The front cover of a UV disinfection robot hides its power units and carries its controls. Datum: the lamp tower's axis, on the floor.

- Tower plate: 298 mm across, 631 to 636 mm high, with a 5 mm sponge rim to seal against.
- Deck: 350 mm high, front edge of 264 mm radius about a point 165 mm ahead. Four fixing points lie on 256 mm radius, 18 and 83 degrees to each side of straight ahead. Separate lugs, cemented inside this part, stand on them and take the bolts.
- Scanner: 405 mm ahead, 266 mm left, 50 mm radius, up to 314 mm. It looks out below 212 mm, which must stay open.
- Camera: 80 x 24 mm, 236 mm high, at the nose.
- Rear cover: 576 mm wide at 212 mm, leaning in 6 degrees, top at 550 mm, with a 10 mm sponge on it that this part's rear edge squeezes to 7 mm. It slides out rearward from under this part.
- Stop button and two push buttons (22.3 mm holes), and a tablet of 190 x 120 x 10 mm.
- Disinfectant, UV-C.
- 300 a year, low tool cost.

A cover over 400 mm high, at 300 a year and with little for tools, means vacuum forming: ABS, 3 mm, painted. Every wall must then draw upward. The body is a slot in plan, 590 mm wide, whose round front follows the deck. Its 6 degrees of draft match the rear cover, which slides out with about 4 mm to spare.

The scanner stands outside that plan, so a hood of 68 mm radius bulges over it. With its 5 degrees of draft it still leaves 6 mm beside the scanner at the scanner's top.

The top is part of a ball of 1,800 mm radius and falls toward the nose, so liquid runs off it. It rises into a collar with a 305 mm hole, which squeezes the 5 mm sponge into 3.5 mm. The tablet lies in a recess 13 mm deep with a floor of 198 x 126 mm and walls of 20 degrees. The stop button sits ahead of it, on the middle line.

The recess is square to the ball, which slopes 15.9 degrees there. With walls of 12 degrees the rear one would overhang by 3.9 degrees and catch on the mould; 20 degrees leave it 4 degrees of draft. Without an outlet, disinfectant would stand about 7 mm deep at the recess's front edge, round the tablet. A groove with a floor 20 mm wide, 60 mm to the right of the middle line, leads it out: from the recess's floor about 40 mm forward, falling 3 degrees, until it meets the sloping top. It passes between the stop button and the right push button, and ends to one side of the camera. Its sides lean out 45 degrees, which keeps its edges blunt.

A trim cut ends the part at 212 mm, notches it for the camera, and frees sides and rear along a diagonal edge.

CAD program (CadQuery, mm):

```python
"""Shell."""

import math
import cadquery as cq

SIDES = (-1, 1)  # left, right


def tan(angle):
    return math.tan(math.radians(angle))


def cos(angle):
    return math.cos(math.radians(angle))


def sin(angle):
    return math.sin(math.radians(angle))


def polar(r, angle):
    return r * cos(angle), r * sin(angle)


WALL = 3
COVER_Z = 212
NOSE_X = -470
SIDE_DRAFT = 6
HOOD_DRAFT = 5
SHELL_CENTRES, SHELL_HALF, SHELL_EDGE_R = (-165, 30), 295, 10  # the shell's plan is a slot
SHELL_BEVEL = (24, 15)  # round its top edge: across the top, down the wall
CROWN_X, CROWN_Z, CROWN_R = 215, 626, 1800  # its top is part of a ball
COLLAR_TOP, COLLAR_R, COLLAR_SLOPE, COLLAR_FLARE, COLLAR_HOLE = 636, 160, 24, 220, 305
SWEEP = [(-58, COVER_Z), (-166, 494), (118, 557)]  # the shell's diagonal side edge
SWEEP_R = 36
HOOD_TOP, HOOD_R, HOOD_EDGE_R = 338, 68, 12
FRONT_SCANNER = (-405, -266)
TRAY_X, TRAY, TRAY_DEEP, TRAY_DRAFT = -278, (126, 198), 13, 20  # recess for the operator's 7 inch tablet; TRAY is its floor, which slopes 15.9 degrees, and the rear wall must still draw upward
DRAIN_Y, DRAIN, DRAIN_FALL, DRAIN_DRAFT = 60, (60, 20), 3, 45  # groove that leads liquid out of the recess toward the nose; DRAIN is its floor, drawn on past the sloping top
STOP_AT, BUTTON_AT = (-380, 0), (-312, 127)
BUTTON_HOLE = 22.3  # IEC 60947-5-1 panel hole
CAMERA_NOTCH = (84, 38)  # wide and high


def crown(x, y, sunk=0.0):
    """The plane that touches the shell's top over x, y."""
    centre = cq.Vector(CROWN_X, 0, CROWN_Z - CROWN_R)
    up = cq.Vector(x - CROWN_X, y, math.sqrt(CROWN_R**2 - (x - CROWN_X) ** 2 - y**2)).normalized()
    return cq.Plane(centre + up * (CROWN_R - sunk), cq.Vector(0, 1, 0).cross(up), up)


def rounded(corners, radii):
    """The outline of a polygon with its first corners rounded, each to its own radius."""
    plan = cq.Face.makeFromWires(cq.Wire.makePolygon([cq.Vector(c) for c in corners], close=True))
    for corner, r in zip(corners, radii):
        nearest = min(plan.Vertices(), key=lambda v: (v.Center() - cq.Vector(corner)).Length)
        plan = plan.fillet2D(r, [nearest])
    return plan.outerWire()


def drafted(corners, radii, z0, z1, draft, edge_r, inset):
    """A block over a rounded polygon that leans in from z0, with its top edge rounded; inset gives the room inside a wall."""
    plan = rounded(corners, radii)
    if inset:
        plan = plan.offset2D(-inset / cos(draft))[0]
    return (
        cq.Workplane()
        .add(plan)
        .toPending()
        .extrude(z1 - z0 - inset, taper=draft)
        .faces(">Z")
        .edges()
        .fillet(edge_r - inset)
        .translate((0, 0, z0))
    )


def flared(size, r, draft, inset):
    """A cutter over a rounded rectangle that leans out as it rises."""
    height = TRAY_DEEP + 2
    grown = inset * tan(45 - draft / 2)
    floor, top = (
        cq.Sketch().rect(size[0] + 2 * g, size[1] + 2 * g).vertices().fillet(r + g)
        for g in (grown, grown + height * tan(draft))
    )
    return cq.Workplane().placeSketch(floor, top.moved(cq.Location(cq.Vector(0, 0, height)))).loft(ruled=True)


def hood(centre, ends, inset):
    """The bulge over a corner scanner: two faces that run from the round corner to ends, into the cover's walls."""
    way = [math.degrees(math.atan2(y - centre[1], x - centre[0])) + s * math.degrees(math.acos(HOOD_R / math.dist(centre, (x, y)))) for s, (x, y) in zip((1, -1), ends)]
    half = (way[1] - way[0]) % 360 / 2
    tip = cq.Vector(centre) + cq.Vector(polar(HOOD_R / cos(half), way[0] + half))
    return drafted([ends[0], (tip.x, tip.y), ends[1], (0, 0)], [30, HOOD_R, 30, 30], COVER_Z, HOOD_TOP, HOOD_DRAFT, HOOD_EDGE_R, inset)


def blended(body, bulge, r):
    """Both as one, with a blend in the hollow where they meet."""

    def on_seam(edge):
        if edge.BoundingBox().zmax <= COVER_Z + 1:
            return False
        middle = cq.Vertex.makeVertex(*edge.positionAt(0.5).toTuple())
        return all(middle.distance(part.val()) < 0.01 for part in (body, bulge))

    return body.union(bulge).edges().filter(on_seam).fillet(r)


def shell_body(inset=0):
    rise = COLLAR_TOP - COVER_Z
    flare = cq.Vector(COLLAR_R, COLLAR_TOP) + cq.Vector(polar(COLLAR_FLARE, COLLAR_SLOPE))
    section = (
        cq.Sketch()
        .push([((COLLAR_R + 90) / 2, COLLAR_TOP - inset - 35)])
        .rect(COLLAR_R + 90, 70)
        .reset()
        .push([(flare.x, flare.y)])
        .circle(COLLAR_FLARE + inset, mode="s")
        .reset()
        .vertices(cq.selectors.NearestToPointSelector((COLLAR_R, COLLAR_TOP, 0)))
        .fillet(8 - inset)
        .reset()
    )
    collar = cq.Workplane("XZ").placeSketch(section).revolve(360, (0, 0, 0), (0, 1, 0))

    tray = flared(TRAY, 12, TRAY_DRAFT, inset).faces("<Z").edges().fillet(3 + inset)
    tray = tray.val().moved(crown(TRAY_X, 0, TRAY_DEEP + inset).location)

    edge = crown(TRAY_X, 0, TRAY_DEEP).toWorldCoords((-TRAY[0] / 2, DRAIN_Y, 0))
    fall = cq.Plane(edge, (cos(DRAIN_FALL), 0, sin(DRAIN_FALL)), (-sin(DRAIN_FALL), 0, cos(DRAIN_FALL)))
    # starts 4 behind the recess's front edge, below its lowest point
    drain = flared(DRAIN, 5, DRAIN_DRAFT, inset).val().moved(fall.location * cq.Location(cq.Vector(4 - DRAIN[0] / 2, 0, -inset)))

    width = 2 * (SHELL_HALF - inset / cos(SIDE_DRAFT))
    ball = cq.Workplane("XZ", origin=(CROWN_X, 0, CROWN_Z - CROWN_R)).sphere(CROWN_R - inset)
    body = (
        cq.Workplane(origin=(sum(SHELL_CENTRES) / 2, 0, COVER_Z))
        .slot2D(SHELL_CENTRES[1] - SHELL_CENTRES[0] + width, width)
        .extrude(rise, taper=SIDE_DRAFT)
        .intersect(ball)
    )

    # a chamfer's first length lies on the first face that holds the edge
    rim = body.faces("%SPHERE").edges()
    first = next(f for f in body.val().Faces() if any(e.isSame(rim.val()) for e in f.Edges()))
    bevel = [across * (1 - inset / 40) for across in SHELL_BEVEL]
    if first.geomType() != "SPHERE":
        bevel.reverse()
    body = rim.chamfer(*bevel)
    body = body.faces("%BSPLINE").edges().filter(lambda e: e.Length() > sum(SHELL_BEVEL)).fillet(SHELL_EDGE_R - inset)

    body = body.cut(tray)
    body = body.newObject(body.faces("%SPHERE").val().innerWires()[0].Edges()).fillet(7 - inset)

    whole = blended(blended(body, collar, 4 + inset), hood(FRONT_SCANNER, [(-448, 50), (-20, -290)], inset), 3 + inset)
    return whole.cut(drain)


def sweep_cut():
    """What is trimmed off the shell's sides and rear."""
    below = cq.Vector(SWEEP[0]) + (cq.Vector(SWEEP[0]) - cq.Vector(SWEEP[1])) * 0.25
    outline = rounded([SWEEP[2], SWEEP[1], (below.x, below.y), (500, below.y), (500, SWEEP[2][1])], [200, SWEEP_R])
    return cq.Workplane().add(outline).toPending().extrude(400, both=True).rotate((0, 0, 0), (1, 0, 0), 90)


def control_seats():
    return [crown(*STOP_AT), *(crown(BUTTON_AT[0], s * BUTTON_AT[1]) for s in SIDES)]


shell = (
    shell_body()
    .cut(shell_body(WALL))
    .cut(sweep_cut())
    .cut(cq.Workplane().circle(COLLAR_HOLE / 2).extrude(2 * COLLAR_TOP))
    .cut(cq.Workplane(origin=(NOSE_X, 0, COVER_Z)).box(80, CAMERA_NOTCH[0], 2 * CAMERA_NOTCH[1]))
)
for seat in control_seats():
    shell = shell.cut(cq.Workplane(seat).cylinder(4 * WALL, BUTTON_HOLE / 2))

result = shell
```
